Background: a robot's forearm rolls ±180° on a hollow joint, and this piece carries it. Datum: rear face of the rear bearing, z forward.

Requirements:
- Two 80 x 100 x 10 angular-contact bearings at z = 0–10 and 26–36. Their inner rings are clamped from behind.
- An 85 mm lip seal at z = 42–48.
- Forearm: seat at z = 53 in an 85 mm recess 3 mm deep; six M6 threads on a 68 mm circle at 54, 126, 198, 234, 306 and 342°.
- Drive gear behind, its web at z = −6.5, its hub pressing the rear ring: three M5 screws on the same circle at 18, 162 and 270°, and a 4 mm dowel at 0°. Its web has 11 mm holes for the heads of the forearm's M6 screws.
- A plastic liner, 54 mm with a 56.6 mm collar at the front, held by a 3 mm radial pin at z = 18, 145°.
- Wires beside the liner at 90°, 20 mm wide, out to 37 mm radius.
- Peak torque 61 N m; static bending 100 N m.
- 1,200 a year.

The bending stress is small: a tube of 80 by 54 mm has a section modulus of about 39,800 mm³, so 100 N m gives 2.5 MPa before the holes and the groove are taken off. Fits and screw room set the shape.

I turn it from 42CrMo4 tube, 59 mm long. The bearing seat is ground to 80.008 mm, because its fit sets the bearings' preload. A step to 84.96 mm stops the front ring, carries the seal and centres the forearm.

The 13 mm wall holds all the screws on one circle. Six 6.6 mm holes run right through for the forearm's screws, between three M5 threads for the gear. The shaft starts at z = −6, which leaves 0.5 mm to the gear's web, so the gear clamps the rings and not the shaft.

The wires get a broached groove, 20 mm wide, which leaves 3 mm of wall at its middle and 1.7 mm at its edges. The pin's hole lies between the bearings, where a spacer can cover it.

The model, in build123d:

```python
"""Roll shaft. z = 0 is its rear end, 6 mm behind the brief's datum, and z points forward."""

import math
from collections import namedtuple
from build123d import *

Hub = namedtuple("Hub", "u v r")
Turned = namedtuple("Turned", "outside inside lead", defaults=[(), 0.5])  # steps (diameter, length) from z = 0, and their chamfer
Facing = namedtuple("Facing", "side level outline stock band", defaults=[4, None])
Boring = namedtuple("Boring", "side level centre d depth cored fit", defaults=[0, False])
Drilling = namedtuple("Drilling", "side level points d depth kind", defaults=["through"])  # through, blind, flat, reamed or sunk
Tapping = namedtuple("Tapping", "side level points d depth through", defaults=[False])
BackFacing = namedtuple("BackFacing", "side level centre d stock")  # a face that looks away from that side, reached through its bore


def polar(r, angle, u=0, v=0):
    return u + r * math.cos(math.radians(angle)), v + r * math.sin(math.radians(angle))


def circle(pcd, count, start=0, centre=(0, 0)):
    return [polar(pcd / 2, start + 360 * k / count, *centre) for k in range(count)]


def oblong(u0, u1, v0, v1, r):
    return [(u0, v0, r), (u1, v0, r), (u1, v1, r), (u0, v1, r)]


LEAD = 0.5
PLAY = 0.04
GRIP = 0.008
BACKLASH = 0.02  # of the module, comes off each gear's teeth
DOWEL = (4, 10)
PITCH = {3: 0.5, 4: 0.7, 5: 0.8, 6: 1, 8: 1.25, 10: 1.5, 12: 1.75, 16: 2}
CLEAR = {3: 3.4, 4: 4.5, 5: 5.5, 6: 6.6, 8: 9, 10: 11, 16: 18}
CONE = 2.24  # ISO 10642 head, in diameters
ROLL_SEAL = (85, 100, 6)
B71816 = (80, 100, 10)
ROLL_SHAFT_AT = 224
ROLL_SHAFT = Turned([(B71816[0] + GRIP, 42), (ROLL_SEAL[0] - PLAY, 17)], [(54, 57), (57, 2)])
TIE_ANGLE = 145
LINER_PIN = (3, 14)
LINER_PIN_AT = 248
ROLL_HOLES = circle(68, 10, 90)
WIRE_WAY = (20, 37)
FORK_SCREWS, ROLL_WHEEL_SCREWS = [ROLL_HOLES[k] for k in (1, 3, 4, 6, 7, 9)], ROLL_HOLES[2::3]  # the fork screws' heads pass through the wheel and bear on the shaft
ROLL_PIN, ROLL_PIN_DEPTH = (34, 0), 5  # a dowel, shut in between blind holes in shaft and wheel
PULLEY_WIDTH = 6.4
WAYS = {"X": Vector(1, 0, 0), "Y": Vector(0, 1, 0), "Z": Vector(0, 0, 1)}
PLANES = {"X": Plane.YZ, "Y": Plane.XZ, "Z": Plane.XY}


def way(side):
    return WAYS[side[-1]] * (-1 if side[0] == "-" else 1)


def point(side, level, u=0, v=0):
    return PLANES[side[-1]].from_local_coords((u, v, 0)) + WAYS[side[-1]] * level


def at(side, level, centre=(0, 0), turn=0):
    """A place whose z looks to that side."""
    return Location(Plane(point(side, level, *centre), x_dir=PLANES[side[-1]].x_dir, z_dir=way(side))) * Rot(0, 0, turn)


def tangent(a, b):
    """The straight from circle a to circle b, each (u, v, r), with r negative where the outline is hollow."""
    heading = math.atan2(b[1] - a[1], b[0] - a[0]) - math.asin((b[2] - a[2]) / math.dist(a[:2], b[:2]))
    return [(c[0] + c[2] * math.sin(heading), c[1] - c[2] * math.cos(heading)) for c in (a, b)], heading


def sketch(side, level, outline, inset=0):
    """The face inside an outline of straights and arcs."""
    if len(outline) == 1:
        return Face(Wire.make_circle(outline[0].r - inset, Plane(at("+" + side[-1], level, outline[0][:2]))))
    if sum(a[0] * b[1] - a[1] * b[0] for a, b in zip(outline, outline[1:] + outline[:1])) < 0:
        outline = outline[::-1]
    bare = [(n[0], n[1], n[2] if isinstance(n, Hub) else 0) for n in outline]
    headings = [tangent(a, b)[1] for a, b in zip(bare, bare[1:] + bare[:1])]
    arcs = []
    for k, node in enumerate(outline):
        turn = (headings[k] - headings[k - 1]) % math.tau
        u, v, r = node[0], node[1], node[2] - inset
        if not isinstance(node, Hub):
            turn -= math.tau * (turn > math.pi)
            r = 0 if not node[2] else max(r, 0.5) if turn > 0 else min(-node[2] - inset, -0.5)
            u, v = polar((r + inset) / math.cos(turn / 2), math.degrees(headings[k - 1] + turn / 2) + 90, u, v)
        arcs.append([point(side, level, *polar(r, math.degrees(headings[k - 1] + turn * f) - 90, u, v)) for f in (0, 0.5, 1)])
    edges = []
    for arc, following in zip(arcs, arcs[1:] + arcs[:1]):
        edges += [Edge.make_three_point_arc(*arc)] if (arc[0] - arc[2]).length > 1e-6 else []
        edges.append(Edge.make_line(arc[2], following[0]))
    return Face(Wire(edges))


def prism(axis, start, end, outline, inset=0):
    return Solid.extrude(sketch(axis, start, outline, inset), WAYS[axis[-1]] * (end - start))


def spun(axis, profile, centre=(0, 0)):
    """A body of revolution through corners (radius, level, fillet)."""
    return Solid.revolve(sketch("Y", 0, [(*p, 0)[:3] for p in profile]), 360, Axis.Z).transform_shape(Matrix(at("+" + axis, 0, centre).wrapped.Transformation()))


def stepped(steps, lead, sign):
    """The line (radius, z) of turned steps, each edge that stands out chamfered; sign is 1 outside and -1 inside."""
    line, z = [], 0
    for k, (d, length) in enumerate(steps):
        before, after = (min(lead, sign * (d - steps[n][0]) / 2) if 0 <= n < len(steps) else lead for n in (k - 1, k + 1))
        line += [(d / 2 - sign * before, z), (d / 2, z + lead)] if before > 0 else [(d / 2, z)]
        z += length
        line += [(d / 2, z - lead), (d / 2 - sign * after, z)] if after > 0 else [(d / 2, z)]
    return [p for p, q in zip(line, line[1:] + [(-1, -1)]) if math.dist(p, q) > 1e-6]


def length(turned):
    return sum(step[1] for step in turned.outside)


def half_section(turned):
    inside = stepped(turned.inside, turned.lead, -1) if turned.inside else [(0, 0), (0, length(turned))]
    return sketch("Y", 0, [(r, z, 0) for r, z in stepped(turned.outside, turned.lead, 1) + inside[::-1]])


def tap_depths(cut):
    """How deep the tap and its drill go."""
    pitch = PITCH[cut.d]
    return (cut.depth + 2 * pitch + 0.2, cut.depth + 3.5 * pitch + 0.5) if cut.through else (cut.depth, cut.depth + 3 * pitch)


def cutters(cut):
    """The solids that one machined feature takes away."""
    if isinstance(cut, Facing):
        return [Solid.extrude(sketch(cut.side, cut.level, cut.outline), way(cut.side) * cut.stock)]
    r, tip = cut.d / 2, math.tan(math.radians(20))
    if isinstance(cut, BackFacing):
        line = [(r, 0), (r, -cut.stock), (0, -cut.stock)]
    elif isinstance(cut, Boring):
        line = ([(r + LEAD, 0), (r, -LEAD)] if cut.fit else [(r, 0)]) + [(r, -cut.depth), (0, -cut.depth)]
    elif isinstance(cut, Tapping):
        core, (tapped, drilled) = r - PITCH[cut.d] / 2, tap_depths(cut)
        line = [(r, 0), (r, -tapped)] + ([(0, -tapped)] if cut.through else [(core, -tapped), (core, -drilled), (0, -drilled - core * tip)])
    else:
        head = next((CONE * d / 2 for d in CLEAR if CLEAR[d] == cut.d), r)
        line = ([(head, 0), (r, r - head)] if cut.kind == "sunk" else [(r, 0)]) + [(r, -cut.depth)]
        line += [(r - 0.1, -cut.depth), (r - 0.1, -cut.depth - 1), (0, -cut.depth - 1 - r * tip)] if cut.kind == "reamed" else [(0, -cut.depth - r * tip * (cut.kind != "flat"))]
    tool = spun("Z", [(0, 0), *line])
    return [tool.moved(at(cut.side, cut.level, p)) for p in getattr(cut, "points", None) or [cut.centre]]


def machined(cuts):
    return [solid for cut in cuts for solid in cutters(cut)]


def flank(module, teeth, shift, tip=1):
    """Points (radius, half angle of the tooth) up an involute flank of 20 degrees, from root to tip."""
    angle, pitch = math.radians(20), module * teeth / 2
    base, root, top = pitch * math.cos(angle), pitch + module * (shift - 1.25), pitch + module * (shift + tip)
    half = (math.pi / 2 + 2 * shift * math.tan(angle) - BACKLASH) / teeth + math.tan(angle) - angle
    radii = [root + (top - root) * k / 8 for k in range(9)]
    return [(r, math.degrees(half - math.tan(a := math.acos(min(base / r, 1))) + a)) for r in radii]


def tooth_gaps(gear):
    """The gaps of a spur gear that has a tooth on +x."""
    step, line = 360 / gear.teeth, flank(gear.module, gear.teeth, gear.shift, 1.05)
    left, right = ([Vector(*polar(r, base + sign * a), gear.start) for r, a in line] for base, sign in ((0, 1), (step, -1)))
    gap = Face(Wire([Edge.make_spline(left), Edge.make_three_point_arc(left[-1], Vector(*polar(line[-1][0] + 0.2, step / 2), gear.start), right[-1]), Edge.make_spline(right), Edge.make_line(right[0], left[0])]))
    return [gap.rotate(Axis.Z, k * step) for k in range(gear.teeth)]


def keyway(start, end, width, reach, side="+X"):
    return prism("Z", start, end, oblong(0, reach, -width / 2, width / 2, 0)).rotate(Axis.Z, 90 * (side == "+Y"))


def turned(steps, cuts=(), gear=None, gaps=(), groove=()):
    with BuildPart() as part:
        revolve(half_section(steps), Axis.Z)
        if gear:
            extrude(tooth_gaps(gear), gear.width, dir=(0, 0, 1), mode=Mode.SUBTRACT)
        if gaps:
            extrude(gaps, PULLEY_WIDTH, dir=(0, 0, 1), mode=Mode.SUBTRACT)
        if groove:
            add(keyway(0, length(steps), *groove), mode=Mode.SUBTRACT)
        if cuts:
            add(machined(cuts), mode=Mode.SUBTRACT)
    return part.part


WIRE_GROOVE = (*WIRE_WAY, "+Y")
ROLL_SHAFT_CUTS = [Drilling("-Z", 0, FORK_SCREWS, CLEAR[6], length(ROLL_SHAFT) + 1), Tapping("-Z", 0, ROLL_WHEEL_SCREWS, 5, 13), Drilling("-Z", 0, [ROLL_PIN], DOWEL[0], ROLL_PIN_DEPTH, "reamed")]
SHAFT_PIN_HOLE = Drilling("+X", ROLL_SHAFT.outside[0][0] / 2 + LEAD, [(0, LINER_PIN_AT - ROLL_SHAFT_AT)], LINER_PIN[0], LINER_PIN[1])

with BuildPart() as shaft:
    add(turned(ROLL_SHAFT, ROLL_SHAFT_CUTS, groove=WIRE_GROOVE))
    add(cutters(SHAFT_PIN_HOLE), rotation=(0, 0, TIE_ANGLE), mode=Mode.SUBTRACT)

result = shaft.part
```
